An electronics can, a painted aluminium cylinder 228.6 mm across and about 32 kg, lies level against an upright aluminium panel on an underwater vehicle. Two of these rests stand between can and panel. An M10 U-bolt, with legs 238.6 mm apart, goes over the can at each rest and is nutted behind the panel. Shocks of 2 g put about 315 N on each rest, downward along the panel. The can's coating must not be worn through, in sea water and silt. Twenty-four are needed a year.

A metal rest would rub through the coating and start corrosion under the can, so this one is polyethylene. It doesn't corrode or take up water, and it is milled from 30 mm plate.

The block is 262.6 mm long and 51 mm high. A 228.6 mm bore cuts 33 mm into it and leaves 18 mm of plastic under the can. The cradle holds 89 degrees of the circumference, so the can's weight along the panel bears on its lower flank. That flank shows 33 × 30 mm to the load, and 315 N makes only 0.3 MPa there.

Two 11 mm holes, 238.6 mm apart, pass the U-bolt's legs and so locate the rest as well. They leave 6.5 mm of plastic at each end. The clamping goes through the can and presses the rest to the panel, but should that grip slip, the legs must hold the rest up. The upper leg then bears on the plastic above it. Even if it takes the whole 315 N, that shears two sections of 6.5 × 51 mm at only 0.5 MPa, and polyethylene stands over 10 MPa, so 6.5 mm is enough.

The part in OpenSCAD (millimetres):

```openscad
// Can saddle, drawn lying flat: z = 0 is the face on the panel, z points to the can, and x runs up the panel.

$fn = 96;
eps = 0.01;

CLEAR = 11;  // clearance hole for the U-bolt
SADDLE_T = 30;
SADDLE_BASE = 18;
U_BOLT_D = 10;
CAN_OD = 228.6;

height = SADDLE_BASE + round(CAN_OD / 7);

module cradle() {
    difference() {
        translate([-(CAN_OD + 34) / 2, -SADDLE_T / 2, 0])
            cube([CAN_OD + 34, SADDLE_T, height]);

        // Seat of the can
        translate([0, 0, SADDLE_BASE + CAN_OD / 2])
            rotate([90, 0, 0])
                cylinder(d = CAN_OD, h = SADDLE_T + 2 * eps, center = true, $fn = 360);

        // Holes for the legs of the U-bolt
        for (side = [-1, 1])
            translate([side * (CAN_OD + U_BOLT_D) / 2, 0, -eps])
                cylinder(d = CLEAR, h = height + 2 * eps);
    }
}

cradle();
```
